This part closes the rear of a sewer crawler's hull and balances a mast at its nose, so it must weigh at least 2.5 kg. Datum: the hull's flat rear face, its centre line, and heights above the floor.

- Hull face: 104 wide between 3 mm bevels, 77 to 147 high. M5 threads, 9 usable, at ±36, heights 92 and 138. Wires come through a 22 mm hole at height 127.
- On the rear: tether connector M20x1.5 at height 101; camera M16x1.5, 18 to the right, at 126; M12 towing eye with a 20.5 mm stud at 157.
- On top, 13 behind the face and 17 to the left: a socket M16x1.5. Its seat is no higher than 177, so that the plug clears the deck.
- On each side, 36 behind the face at height 160: an M4 lifting boss, 35 N, doubled by jerks.

The eye is pulled backwards with 1,500 N. Sewage, 10 m deep; dry gas at 1 bar inside. Length up to 60. We need 120 a year.

The weight decides the material. The block is 88 wide, 94 high and 54 long. In 303 stainless steel it weighs about 2.8 kg after machining; in aluminium it would weigh 0.95 kg. It also resists sewage. At this volume I mill it from billet.

A pocket of 54 × 48, 22 deep, gathers the wires, and the hull's 22 mm hole opens into it. Round the pocket runs a groove for a 2 mm O-ring, inside the four screws, so the screw holes need no seals. Those holes are counterbored 38 deep. That leaves 16 mm under the heads, and M5x25 screws use the hull's 9 mm of thread.

The holes of connector, camera and socket reach the pocket. The threads for towing eye and lifting bosses are blind, so they can't leak. The eye pulls 76 mm above the lower edge, which puts about 1.0 kN on each upper screw.

The part in CadQuery (millimetres):

```python
"""Tail cap. The hull's rear face lies on y = 198, and +y runs backward; x = 0 is the centre line, +x is the crawler's left, and z is the height above the floor."""

import cadquery as cq

PITCH = {2: 0.4, 2.5: 0.45, 3: 0.5, 4: 0.7, 5: 0.8, 6: 1.0, 8: 1.25, 12: 1.75}  # ISO 261 coarse threads
CLEAR = {2: 2.4, 2.5: 2.9, 3: 3.4, 4: 4.5, 5: 5.5, 6: 6.6}  # ISO 273 clearance holes
COUNTERBORE = {3: 6, 4: 7.6, 5: 9.5, 6: 11}
SEAL_GROOVES = {1: (1.4, 0.77), 1.5: (2, 1.15), 2: (2.7, 1.55)}  # width and depth for each O-ring cord, squeezed 23% between metal faces
HULL_REAR = 198
NOSE_X = 44
CORD_D, CORD_OFFSET = 2, 2.6  # the O-ring's cord, and how far its groove's middle line lies outside the pocket
TAIL_T, TAIL_BOTTOM, TAIL_TOP, TAIL_GRIP, TAIL_ROOM, TAIL_ROOM_Z = 54, 81, 175, 16, (54, 48, 22), 114
TAIL_END = HULL_REAR + TAIL_T
TAIL_SCREWS = [(x, z) for x in (36, -36) for z in (92, 138)]
TETHER_Z, EYE_Z, EYE_STUD, REAR_CAMERA, TAIL_SOCKET, REAR_BOSS = 101, 157, 20.5, (-18, 126), (17, 211), (234, 160)


def tapped(at, size, engaged):
    """A blind thread for a screw that enters so far, with the tap drill running on below it."""
    depth = round(engaged + 1.6 * PITCH[size], 1)
    drill_d = round(size - PITCH[size], 2 if size < 3 else 1)
    drill = at.circle(drill_d / 2).extrude(-round(depth + 1.6 * PITCH[size], 1))
    return drill.union(at.circle(size / 2).extrude(-depth))


def rounded(width, height, radius, z, depth):
    """A block with rounded corners, from the hull's rear face backward."""
    return (
        cq.Workplane("XZ", origin=(0, HULL_REAR, z))
        .rect(width, height)
        .extrude(-depth)
        .edges("|Y")
        .fillet(radius)
    )


def tail_room(depth, grow=0.0):
    return rounded(TAIL_ROOM[0] + 2 * grow, TAIL_ROOM[1] + 2 * grow, 8.5 + grow, TAIL_ROOM_Z, depth)


groove_w, groove_depth = SEAL_GROOVES[CORD_D]
seal_groove = tail_room(groove_depth, CORD_OFFSET + groove_w / 2).cut(
    tail_room(groove_depth, CORD_OFFSET - groove_w / 2)
)

cap = (
    rounded(2 * NOSE_X, TAIL_TOP - TAIL_BOTTOM, 6, (TAIL_BOTTOM + TAIL_TOP) / 2, TAIL_T)
    .faces(">Y")
    .edges()
    .chamfer(2)
    .cut(tail_room(TAIL_ROOM[2]))
    .cut(seal_groove)
)

# On the rear face, local x is z and local y is x
rear = cq.Workplane("ZX", origin=(0, TAIL_END, 0))
for (x, z), d in (((0, TETHER_Z), 20), (REAR_CAMERA, 16)):  # M20x1.5 and M16x1.5
    cap = cap.cut(rear.pushPoints([(z, x)]).circle(d / 2).extrude(-14.5))
    cap = cap.cut(rear.pushPoints([(z, x)]).circle((d - 1.5) / 2).extrude(-(TAIL_T - TAIL_ROOM[2])))

top = cq.Workplane("XY", origin=(*TAIL_SOCKET, TAIL_TOP))
cap = cap.cut(top.circle(16 / 2).extrude(-17.5))  # M16x1.5 for the M12 socket
cap = cap.cut(top.circle(14.5 / 2).extrude(-(TAIL_TOP - TAIL_ROOM_Z - TAIL_ROOM[1] / 2 + 8.5)))

cap = cap.cut(tapped(cq.Workplane("ZX", origin=(0, TAIL_END, EYE_Z)), 12, EYE_STUD))
for side, plane in ((1, "YZ"), (-1, "ZY")):
    cap = cap.cut(tapped(cq.Workplane(plane, origin=(side * NOSE_X, *REAR_BOSS)), 4, 6))

cap = (
    cap.copyWorkplane(rear)
    .pushPoints([(z, x) for x, z in TAIL_SCREWS])
    .cboreHole(CLEAR[5], COUNTERBORE[5], TAIL_T - TAIL_GRIP, TAIL_T)
)

result = cap
```
